This part encloses the breaker end of a vertical rack PDU. Measure x from the cord end, z from the back and y from the centreline.

- The main channel's full-width sides start at x 334.3; its back runs on to x 0.
- Three breakers hang from the cover at x 69, 170 and 271. Bodies are 50.8 × 38 and 38 deep. Bezels, 35 × 19.2, sit at y -9.5. M3 threads lie at ±22.5, ±9.5 about each centre.
- Wires below the breakers reach z 43.
- Inner flanges, 48.0 across, carry M3 threads on both sides at x/z 21/8.7, 171/8.7, 321/8.7, 93/38, 183/38, 240/34 and 290/34.
- M4 nuts for hanging: x 40 and 64, z 17.5, both sides. M5 earth nut in front: x 18.5, y -13.5. M4 bond stud: +y side, x 33, z 32.

Either side may lie flat on the cabinet and carry the unit's 75 N. Our press brake can't fold deep, narrow U sections. 4,000 a year.

The breakers set the depth. Wires at 43 plus a 38 mm body need an inner face above 81, so I put it at 82.8 and the outside at 84. That makes a U with 84 mm legs only 48.4 mm apart inside. The brake can't fold it, so it is pierced and formed in a die from 1.2 mm DC01 steel, then powder coated.

The legs run down to the back and pass 0.2 mm outside the flanges on each side. The length is 334, which leaves a 0.3 mm seam to the channel.

Seven countersunk holes a side keep the screw heads flush, because a side may lie on the cabinet. The bezel openings are 35.4 × 19.6, 0.2 mm clear all round, and end 3.7 mm short of the bend. Holes of 5.4 and 6.4 mm take clinch nuts for the M4 and M5 threads, since 1.2 mm of sheet is too thin to tap for them.

CAD program (FreeCAD, mm):

```python
"""Breaker cover."""

import FreeCAD as App
import Part
from FreeCAD import Vector

WIDTH = 50.8
BOX_LENGTH = 334
BOX_DEPTH = 84
SHEET = 1.2
BEND_R = 1.2
HALF = WIDTH / 2
SINK_D = 5.1
SINK_HOLE = 3.4
CLINCH_HOLE = {3: 4.2, 4: 5.4, 5: 6.4}
LOW_Z = 8.7
BOX_SCREWS = [(171, LOW_Z), (321, LOW_Z), (93, 38), (183, 38), (240, 34)]
CORD_CAP_SCREW = 21
ARM_SCREW = (290, 34)
EARTH_SCREW = (18.5, -13.5)
COVER_STUD = (33, 32)
STUD_D = 4
MOUNT_X = (40, 64)
MOUNT_Z = 17.5
BOX_MOUNTS = [(x, MOUNT_Z) for x in MOUNT_X]
BREAKER_X = [69 + 101 * k for k in range(3)]
POLE_Y, BREAKER_SCREW_X = 9.5, 22.5
BREAKER_SCREWS = [(sx * BREAKER_SCREW_X, sy * POLE_Y) for sx in (-1, 1) for sy in (-1, 1)]
BEZEL_CUT = (35.4, 19.6)


def rounded_block(width, height, r):
    """Block along x, rounded along its two upper edges."""
    block = Part.makeBox(BOX_LENGTH, width, height, Vector(0, -width / 2, 0))
    edges = [
        e for e in block.Edges
        if e.BoundBox.XLength > BOX_LENGTH / 2 and e.BoundBox.ZMin > height / 2
    ]
    return block.makeFillet(r, edges)


BOX_SINKS = BOX_SCREWS + [ARM_SCREW, (CORD_CAP_SCREW, LOW_Z)]

cover = rounded_block(WIDTH, BOX_DEPTH, BEND_R + SHEET).cut(
    rounded_block(WIDTH - 2 * SHEET, BOX_DEPTH - SHEET, BEND_R)
)

# The top is the unit's front at z 84, front and back are the -y and +y sides.
INNER_Z = BOX_DEPTH - SHEET
FRONT_TO_BACK = Vector(0, 1, 0)
BACK_TO_FRONT = Vector(0, -1, 0)

cuts = []
for x0 in BREAKER_X:
    length, width = BEZEL_CUT
    corner = Vector(x0 - length / 2, -POLE_Y - width / 2, INNER_Z)
    cuts.append(Part.makeBox(length, width, SHEET, corner))
    for x, y in BREAKER_SCREWS:
        cuts.append(Part.makeCylinder(SINK_HOLE / 2, SHEET, Vector(x0 + x, y, INNER_Z)))

x, y = EARTH_SCREW
cuts.append(Part.makeCylinder(CLINCH_HOLE[5] / 2, SHEET, Vector(x, y, INNER_Z)))

x, z = COVER_STUD
cuts.append(Part.makeCylinder(STUD_D / 2, SHEET, Vector(x, HALF, z), BACK_TO_FRONT))

for x, z in BOX_MOUNTS:
    cuts.append(Part.makeCylinder(CLINCH_HOLE[4] / 2, WIDTH, Vector(x, -HALF, z), FRONT_TO_BACK))

# 90 degree countersinks, as deep as their radius
for x, z in BOX_SINKS:
    for y, inward in ((-HALF, FRONT_TO_BACK), (HALF, BACK_TO_FRONT)):
        start = Vector(x, y, z)
        cuts.append(Part.makeCylinder(SINK_HOLE / 2, SHEET, start, inward))
        cuts.append(Part.makeCone(SINK_D / 2, 0, SINK_D / 2, start, inward))

for tool in cuts:
    cover = cover.cut(tool)

result = cover
Part.show(result)
```
